A hollow robot joint has an encoder at its rear that must read the output flange at its front. This part links the two, and shields the joint's cable from the spinning motor shaft.

Measured from the floor of the flange's seat:
- Front seat: 34.06 mm bore, 4 mm deep.
- Rear seat, in the encoder's hub: the same bore, from 110 to 120 mm, with its floor at 120 mm.
- Between them a shaft with a 36 mm bore spins round the part at up to 2,000 rpm. They must not touch.
- A 5 mm cable runs through and twists as the joint turns.
- The hub's bearing drags with up to 0.1 Nm. The twist this causes must stay below one encoder step, 0.0014°.
- The joint is closed and dry inside.
- 100 a year.

The seats call for a straight tube 34 mm across and 120 mm long, so I saw it from drawn 6061-T6 tube. Such tube can run 0.1 mm over size, and the seats are only 0.06 mm wider than 34 mm, so ends that are over size are skimmed to 34 mm. The 0.03 mm left round it in each seat is for adhesive; with so little torque, no screws are needed.

The wall is what I can choose. At 1 mm, the section's polar moment is π/2 x (17⁴ - 16⁴) = 28,250 mm⁴. A drag of 100 Nmm twists it by 100 x 120 / (26,000 x 28,250) = 0.000016 rad, or 0.0009°. That is under one encoder step, so a thicker wall would only take room from the cable.

The cable gets a smooth 32 mm bore. Outside, 1 mm stays free to the spinning shaft, and the seats at both ends keep the tube centred in it.

CAD program (build123d, mm):

```python
"""Large cable tube. The floor of the flange's seat is at z = -7, and z runs toward the encoder."""

import math
from types import SimpleNamespace as Sizes
from build123d import *

UPPER_ARM_ASIDE, FOREARM_ASIDE, WRIST_ASIDE = 176, 39, 174.15
WRIST_LINK = 119.85
SEAM_GAP = 1  # between a port and the housing that turns in front of it
LID_SLOPE = 12
LARGE = Sizes(name="Large", r=76, wall=4.5, nose=83, port=UPPER_ARM_ASIDE - 83 - SEAM_GAP, port_r=74.5, socket=67, band=11, seam_m=4, seam_n=8, lid=27, lid_r=10,
              gear=32, flange_r=71, flange_t=11, bolt_r=66, body_r=57.5, seat=22, back=54.5, inlet=61.5, bore=36, shaft=44, out_r=48.5, out_bolt_r=36, m=5, n=12,
              in_r=27, in_bolt_r=22, in_m=4, in_n=6, gear_grams=(3060, 900, 400), rated=137, peak=330, speed=120,
              stator=100, stack=15, coil=6, gap=75, rotor=62, torque=2.4, motor_grams=(255, 255, 177), bearing=(60, 78, 10), steady=(40, 52, 7), slip_force=180, post_r=55, post=45, cable=5)
MEDIUM = Sizes(name="Medium", r=60, wall=4, nose=66, port=UPPER_ARM_ASIDE - FOREARM_ASIDE - 66 - SEAM_GAP, port_r=58.5, socket=52, band=11, seam_m=4, seam_n=6, lid=21, lid_r=8,
               gear=25, flange_r=55, flange_t=9, bolt_r=51, body_r=45, seat=18, back=45.5, inlet=51.5, bore=29, shaft=35, out_r=38, out_bolt_r=28.5, m=4, n=8,
               in_r=21, in_bolt_r=17.75, in_m=3, in_n=4, gear_grams=(1428, 420, 200), rated=67, peak=150, speed=180,
               stator=85, stack=13, coil=5.5, gap=63, rotor=51, torque=1.4, motor_grams=(164, 171, 120), bearing=(45, 58, 7), steady=(30, 42, 7), slip_force=115, post_r=46.5, post=25, cable=4)
SMALL = Sizes(name="Small", r=46, wall=3.5, nose=62, port=WRIST_LINK - 62 - SEAM_GAP, port_r=45, socket=39.5, band=9, seam_m=3, seam_n=6, lid=20, lid_r=6,
              gear=17, flange_r=40.5, flange_t=7, bolt_r=37, body_r=32, seat=17, back=45.5, inlet=52.5, bore=19, shaft=24, out_r=27, out_bolt_r=20, m=3, n=6,
              in_r=16, in_bolt_r=12.75, in_m=3, in_n=4, gear_grams=(680, 200, 120), rated=24, peak=54, speed=180,
              stator=70, stack=10, coil=5, gap=51, rotor=40, torque=0.75, motor_grams=(89, 106, 72), bearing=(35, 47, 7), steady=(20, 32, 7), slip_force=55, post_r=38.2, post=18, cable=3)
WRIST_ONE = Sizes(**{**vars(SMALL), "nose": WRIST_ASIDE - FOREARM_ASIDE - SMALL.port - SEAM_GAP})  # the same insides under a longer barrel
OUTPUT_FACE, OUTPUT_WEB = -3, 5
SHAFT_WEB = 4
BOLT_DROP = 4
TUBE_END = 14.5
LIP = 1
for size in LARGE, MEDIUM, SMALL, WRIST_ONE:
    size.inner = size.r - size.wall
    size.collar = size.inner - 1.3
    size.spigot = size.band + 1
    size.stack_at = size.inlet + SHAFT_WEB + 1
    size.plate_at = size.stack_at + size.stack + size.coil + 1
    size.plate_top = size.plate_at + size.bearing[2]
    size.board_at = size.plate_top + size.post
    size.board_r = min(size.post_r + 6, size.inner - 0.5)
    size.star_r = size.bearing[1] / 2 + 1
    size.root_r = size.star_r - BOLT_DROP
    size.rim_at = size.nose + size.port_r + 2 - size.r * math.tan(math.radians(LID_SLOPE))


def sin(angle):
    return math.sin(math.radians(angle))


def tan(angle):
    return math.tan(math.radians(angle))


def outline(*corners):
    """A face through corners (x, y); a third number rounds that corner, or chamfers it if it is negative."""
    points, edges, marks = [Vector(c[0], c[1]) for c in corners], [], []
    for k, (p, corner) in enumerate(zip(points, corners)):
        a, b = (points[k - 1] - p).normalized(), (points[(k + 1) % len(points)] - p).normalized()
        size, half = corner[2] if len(corner) > 2 else 0, a.get_angle(b) / 2
        back = size / tan(half) if size > 0 else -size
        marks.append((p + a * back, p + b * back))
        if size > 0:
            edges.append(Edge.make_three_point_arc(marks[-1][0], p + (a + b).normalized() * (size / sin(half) - size), marks[-1][1]))
        elif size:
            edges.append(Edge.make_line(*marks[-1]))
    edges += [Edge.make_line(a[1], b[0]) for a, b in zip(marks, marks[1:] + marks[:1]) if (a[1] - b[0]).length > 1e-6]
    face = Face(Wire.combine(edges)[0])
    return face if face.normal_at().Z > 0 else -face


def turned(*corners, at=Location(), mode=Mode.ADD):
    """Revolves a half section (radius, height) about the z of a place."""
    revolve(at * (Plane.XZ * outline(*corners)), Axis(at.position, Plane(at).z_dir), mode=mode)


def tube(outer, inner, low, high, at=Location(), mode=Mode.ADD):
    turned((inner, low), (outer, low), (outer, high), (inner, high), at=at, mode=mode)


s = LARGE

with BuildPart() as sleeve:
    tube(s.bore / 2 - 1, s.bore / 2 - 2, OUTPUT_FACE - OUTPUT_WEB + LIP, s.plate_top + TUBE_END)

result = sleeve.part
```
